A 40 g folding quadcopter needs its gloss black top skin, 200,000 a year; heights are from the ground, the origin is midway between the arm pivots and the nose points to −y. It meets the lower shell at z = 16 mm on a rim 80 mm long, 52 mm across its lobes and 29 mm at the waist; 4 mm posts, piloted for 1.4 mm screws, rise to z = 16.5 at (±19, 28) and (±18, −28) through arm eyes that end at z = 15.9 and must stay free to turn. A 20 mm wide white cover fills the back from y = 29 to the nose: it hooks at (±6.8, 22, 18.8) and (±8.5, −22, 18.2), its ribs at y = 2 and −8.2 must be carried at z = 22.8 against a 15 N grip, and below it a circuit board, top face z = 15.2, needs holding down at (±6.9, −33).

Gloss, low mass and this volume point to ABS, injection moulded in a polished cavity with walls of 0.95 mm.

At each pivot a boss comes down to z = 16, which leaves the arm's eye 0.1 mm of end play. A socket 0.5 mm deep in the boss lands on the post's end, so the screw clamps shell to post and never the arm. The screw head sits on 1.1 mm of plastic, sunk in a round recess.

The opening follows the cover with a 0.1 mm gap. Lugs reach in from its flanks. Four of them take the hooks, 4 mm below their tops. Four more stand under the cover's ribs at z = 22.8 and pass the grip into the shell. At 1.2 mm throughout, all eight would be thicker than the 0.95 mm skin they join, and sink marks would show in the gloss outside. So each is that thick only over about 0.5 mm at its tip, where a hook's barb catches, and runs on into the skin as a rib of about 0.5 mm. The rib is thin over its full height, because the core is drawn downward and can't leave a neck with thicker plastic below it. With a quarter of the 15 N grip at its tip, a 3 mm high lug is bent to about 10 MPa, which ABS bears easily.

Near the nose a thin bridge crosses under the opening. Two fingers hang from it down to z = 15.0, to press on the board. The bridge can flex to take up the tolerance between them, but only if it starts out bent. If the fingers just touched the board, one that came out 0.1 mm short would leave it loose. They are 0.2 mm longer than that, so that such a short one still bends the bridge by 0.1 mm. The bridge is as thick as the lugs' tips, and its two ends are thinned to about 0.5 mm from a millimetre before the skin, for the same reason.

The part in build123d (millimetres):

```python
"""Upper shell."""

import functools
import math
from collections import namedtuple
from itertools import accumulate
from build123d import *

WALL = 0.95  # of the shells, thin for lightness
DRAFT = 0.75
SEAM_Z = 16
DECK_Z = 11
RIM = [(0, 38), (5.8, 36.7), (10.3, 33.9), (14.5, 33.2), (18.3, 33.9), (20.8, 34.6), (24, 33.1), (26.2, 28.6), (24.8, 24.4),
       (22, 22.2), (18.2, 18.2), (15.4, 13), (14.3, 7), (14.3, -2), (14.5, -11), (16.3, -17), (19.8, -20.9), (23.9, -24.7),
       (25.5, -28.7), (23.5, -33.1), (19, -34.6), (14.9, -35.1), (10.5, -37.3), (5.8, -40.7), (0, -42)]
SPINE_FOOT = [(0, 38.5), (6, 37.1), (10.6, 33.3), (12.8, 26), (14.2, 15), (14.9, 4), (15, -8), (14.6, -19), (13.8, -28), (12.4, -38), (8, -46), (0, -49)]
SPINE_HEAD = [(0, 33.6), (4.3, 32.6), (7.4, 29.3), (9.1, 23), (10.4, 14), (11.2, 4), (11.4, -8), (11, -19), (10, -27), (8.2, -37), (5, -43), (0, -45)]
SPINE_LEVELS = [(14, -0.125, 0.05), (20.8, 0.5, 0.135), (27.2, 1.62, 0.215)]  # z, share of the way from foot to head, its rate
CROWN = [(39, 21), (29, 24), (18, 25.6), (7, 26.4), (-4, 26.5), (-15, 25.9), (-25, 24.6), (-33, 22.7), (-39, 20), (-44, 16.2)]  # y, z
CROWN_R = 30
FLUTE, FLUTE_R = [(12.3, 30, 23), (13.8, 4, 24.5), (14.4, -24, 24.8)], 3  # three points of its axis
TOE_Z = 17.3
WING_Y = [(32.5, 36.5), (-33.5, -38.5)]  # where the two last heights of a row are taken
WING_KNEE = [(0.3, 0.6), (0.35, 0.25)]  # where the two bevels meet, as shares of their width and drop
WINGS = [  # x, then for the rear and the front lobe: y of the bevel's foot, y and z of its crease, two heights of the top
    (7, (7, 13, 21.3, 18.9, 14.2), (-9, -14, 21.1, 20.2, 15.6)),
    (11, (10, 16.2, 21.1, 18.5, 15.2), (-11.5, -17, 20.8, 19.3, 15.8)),
    (14.5, (13.6, 19.3, 20.9, 18.4, 16), (-14, -20.2, 20.6, 18.7, 15.9)),
    (17.5, (16.8, 22.7, 20.7, 18.6, 16.6), (-17.6, -22.8, 20.4, 18.4, 16)),
    (20.5, (20.2, 25.5, 20.4, 18.8, 17), (-20.9, -25.4, 20.2, 18.3, 16)),
    (23.5, (22.6, 27.3, 19.9, 18.7, 17), (-23.6, -28, 19.7, 18.1, 16)),
    (27, (25.6, 29, 18.9, 18, 16.4), (-27, -31, 18.6, 17.6, 15.8))]
COVER = [(0, 28.9), (3, 28.5), (5.4, 27.2), (7.1, 24.8), (8.2, 21.5), (9.1, 14.5), (9.6, 5.8), (9.9, -5), (10, -16), (9.8, -27), (9.4, -34), (8.7, -43)]
COVER_GAP = 0.1
RESTS, REST_Z, REST_H = [(2, 8.4), (-8.2, 8.7)], 22.8, 3  # y of a rib across the cover, x of the tips of the lugs that carry it
HOOKS = [(22, 6.8, 22.8), (-22, 8.5, 22.2)]  # y, x of the lug's tip, z of its top
LUG_T = 1.2
LUG_H = 4
NECK_T = 0.55  # of lugs and bridge where they meet the skin: under 60% of WALL, against sink marks
LUG = [(0.25, (0.6, LUG_T + 0.1)), (4, (7.9, NECK_T + 0.05))]  # a thick tip, and the thin rib into the skin: middle from the tip, size
BRIDGE_Y, BRIDGE_Z, PRESS_X = -33, (18, 19.6), 6.9  # its two fingers stand at this x
PRELOAD = 0.2  # the fingers are drawn this far into the board, so that the bridge starts out bent
ARM_WALL = 0.8
POST_D = 4
EYE_D = 4.2
EYE_R = EYE_D / 2 + ARM_WALL
OPEN_AT = 27  # degrees past sideways, for a square of rotors
RECESS_D, RECESS_Z, HEAD_BORE, HEAD_Z = 4.5, 18.9, 3.2, 17.6
SPIGOT = 0.5  # how far a post enters the upper shell
CLEAR_D = 1.6
FRONT_LIFT = 3  # the front blades pass over the rear ones when folded
Corner = namedtuple("Corner", "name side pivot heading hand swing lift spin")  # hand, spin: 1 is anticlockwise from above


def corner(end, side):
    x, y, folded, lift = {"front": (18, -28, 9.5, FRONT_LIFT), "rear": (19, 28, 7, 0)}[end]
    hand = side * (1 if y > 0 else -1)
    return Corner(f"{end} {'left' if side > 0 else 'right'}", side, (side * x, y), (0 if side > 0 else 180) - hand * (90 - folded),
                  hand, 90 - folded + OPEN_AT, lift, -hand)  # each motor's reaction presses its arm open


CORNERS = [corner(end, side) for end in ("front", "rear") for side in (1, -1)]
BOARD_Z = 14.4
BOARD_T = 0.8
BOARD_TOP = BOARD_Z + BOARD_T


def outline(half, z, inset=0.0, like=None):
    """A symmetric face at height z through the points of its left half, drawn in by inset (one size, or one a point)."""
    ring, guide = ([Vector(x, y, z) for x, y in h] + [Vector(-x, y, z) for x, y in h[-2::-1]] for h in (half, like or half))
    insets = inset + inset[-2::-1] if isinstance(inset, list) else [inset] * len(ring)
    steps = [0, *accumulate((b - a).length for a, b in zip(guide, guide[1:]))]
    curve = Edge.make_spline(ring, [(1, 0, 0), (1, 0, 0)], parameters=steps, scale=False)
    ways = [curve.tangent_at(p) for p in ring]
    points = [p + Vector(w.Y, -w.X) * d for p, w, d in zip(ring, ways, insets)]
    nose = len(half) - 1
    breaks = sorted({nose, *range(0, nose, 4), *range(2 * nose, nose, -4)})
    return Face(Wire([Edge.make_spline(points[a:b + 1], [ways[a], ways[b]], parameters=steps[a:b + 1], scale=False) for a, b in zip(breaks, breaks[1:])]))


def contours(first, last, levels, wall):
    """The sections of a wall that curves from one outline to another, or of the room behind it."""
    return [outline([(a + (c - a) * share, b + (d - b) * share) for (a, b), (c, d) in zip(first, last)], z,
                    [wall * math.hypot(1, rate * math.dist(p, q)) for p, q in zip(first, last)], first) for z, share, rate in levels]


def peg(at, z0, z1, d, draft=DRAFT):
    """A round boss or core pin, d across at z0, that narrows toward z1."""
    tip = d - 2 * abs(z1 - z0) * math.tan(math.radians(draft))
    return Solid.make_cone(d / 2, tip / 2, abs(z1 - z0), Plane((*at, z0), z_dir=(0, 0, z1 - z0)))


def rib(at, z0, z1, size, radius=0.0, draft=DRAFT):
    """A rib or pocket of that size at z0, which narrows toward z1."""
    with BuildPart() as block:
        with BuildSketch(Plane((*at, z0), x_dir=(1, 0, 0), z_dir=(0, 0, z1 - z0))):
            RectangleRounded(*size, radius) if radius else Rectangle(*size)
        extrude(amount=abs(z1 - z0), taper=draft)
    return block.part


def upright(at):
    """The plane in which a profile is drawn, to revolve it about a vertical axis there."""
    return Plane((*at, 0), x_dir=(1, 0, 0), z_dir=(0, -1, 0))


@functools.cache
def crown(wall=0.0):
    """All under the doubly curved top."""
    with BuildPart() as arch:
        for k, (y, z) in enumerate(CROWN):
            (y0, z0), (y1, z1) = CROWN[max(k - 1, 0)], CROWN[min(k + 1, len(CROWN) - 1)]
            top = z - wall * math.hypot(1, (z1 - z0) / (y1 - y0))
            edge = top - 18 ** 2 / 2 / (CROWN_R - wall)
            with BuildSketch(Plane.XZ.offset(-y)):
                with BuildLine():
                    ThreePointArc((-18, edge), (0, top), (18, edge))
                    Polyline((18, edge), (18, 5), (-18, 5), (-18, edge))
                make_face()
        loft()
    return arch.part


@functools.cache
def skirt(wall=0.0):
    """All within the rim, above the seam."""
    with BuildPart() as band:
        loft([outline(RIM, SEAM_Z - (1 if wall else 0), wall), outline(RIM, SEAM_Z + 12, wall + 0.6)])
    return band.part


def spine(wall=0.0):
    with BuildPart() as hump:
        loft(contours(SPINE_FOOT, SPINE_HEAD, SPINE_LEVELS, wall))
        add(crown(wall), mode=Mode.INTERSECT)
        for side in (1, -1):  # a long flute in each flank
            with BuildLine() as path:
                ThreePointArc(*[(side * x, y, z) for x, y, z in FLUTE])
            with BuildSketch(Plane(path.line @ 0, x_dir=(path.line % 0).cross(Vector(0, 0, -side)), z_dir=path.line % 0)):
                Circle(FLUTE_R + wall)
            sweep(mode=Mode.SUBTRACT)
    return hump.part


@functools.cache
def wing(wall=0.0):
    """Both lobes of the left side: a scooped top, a crease, and two bevels down to the waist."""
    with BuildPart() as lobes:
        for x, *ends in WINGS:
            with BuildSketch(Plane.YZ.offset(x)):
                with BuildLine():
                    feet, tips = [], []
                    for way, (y_mid, y_tip), (across, down), (foot, crease, top, z_mid, z_tip) in zip((1, -1), WING_Y, WING_KNEE, ends):
                        edge = (crease + way * 0.5 * wall, top - 1.15 * wall)
                        knee = (crease + across * (foot - crease) + way * 0.9 * wall, top + down * (TOE_Z - top) - 0.85 * wall)
                        feet.append((foot + way * 0.7 * wall, TOE_Z - wall))
                        tips.append((y_tip, z_tip - 1.3 * wall))
                        Polyline(feet[-1], knee, edge)
                        Spline(edge, (y_mid, z_mid - 1.15 * wall), tips[-1])
                    Line(*feet)
                    Polyline(tips[0], (tips[0][0], 10), (tips[1][0], 10), tips[1])
                make_face()
        loft()
    return lobes.part


@functools.cache
def canopy(wall=0.0):
    """All above the seam."""
    with BuildPart() as top:
        add(spine(wall))
        add([wing(wall), wing(wall).mirror(Plane.YZ)])
        add(skirt(wall), mode=Mode.INTERSECT)
    return top.part


def cover_plan(gap=0.0):
    half = [(x + gap * (x > 0), y + gap * (y > 24)) for x, y in COVER]
    with BuildSketch(Plane.XY.offset(DECK_Z)) as plan:
        with BuildLine():
            edge = Spline(*[(-x, y) for x, y in half[:0:-1]], *half)
            Line(edge @ 1, edge @ 0)
        make_face()
    return plan.sketch


with BuildPart() as shell:
    add(canopy())
    with BuildPart(mode=Mode.SUBTRACT):  # the room, less what hangs in it
        add(canopy(WALL))
        add([peg(c.pivot, SEAM_Z + 6, SEAM_Z, 2 * EYE_R + 0.15) for c in CORNERS], mode=Mode.SUBTRACT)
        for y, x, z in HOOKS:
            add([rib((side * (x + at), y), z + 3, z - LUG_H, size) for side in (1, -1) for at, size in LUG], mode=Mode.SUBTRACT)
        for y, x in RESTS:
            add([rib((side * (x + at), y), REST_Z + 3, REST_Z - REST_H, size) for side in (1, -1) for at, size in LUG], mode=Mode.SUBTRACT)
        add([rib((0, BRIDGE_Y), BRIDGE_Z[1] + 3, BRIDGE_Z[0], size) for size in ((17, LUG_T + 0.1), (24, NECK_T + 0.05))], mode=Mode.SUBTRACT)
    with BuildPart(mode=Mode.SUBTRACT):  # the cover's opening spares the lugs and the bridge
        extrude(cover_plan(COVER_GAP), 20, dir=(0, 0, 1))
        for y, z in [(y, z) for y, _, z in HOOKS] + [(y, REST_Z) for y, _ in RESTS] + [(BRIDGE_Y, BRIDGE_Z[1])]:
            with Locations((0, y, z)):
                Box(30, 2, 20, align=(Align.CENTER, Align.CENTER, Align.MAX), mode=Mode.SUBTRACT)
    # Two fingers under the springy bridge press on the circuit board
    add([rib((side * PRESS_X, BRIDGE_Y), BRIDGE_Z[0] + 0.5, BOARD_TOP - PRELOAD, (1.15, LUG_T - 0.15)) for side in (1, -1)])
    for c in CORNERS:  # socket for the post, screw hole, seat for the head, ring recess
        with BuildSketch(upright(c.pivot)):
            Polygon((0, SEAM_Z), (POST_D / 2 + 0.3, SEAM_Z), (POST_D / 2 + 0.1, SEAM_Z + 0.2), (POST_D / 2 + 0.1, SEAM_Z + SPIGOT),
                    (CLEAR_D / 2, SEAM_Z + SPIGOT), (CLEAR_D / 2, HEAD_Z), (HEAD_BORE / 2, HEAD_Z), (HEAD_BORE / 2 + 0.03, RECESS_Z),
                    (RECESS_D / 2 - 0.2, RECESS_Z), (RECESS_D / 2 + 0.1, RECESS_Z + 3), (0, RECESS_Z + 3), align=None)
        revolve(axis=Axis((*c.pivot, 0), (0, 0, 1)), mode=Mode.SUBTRACT)

result = shell.part
```
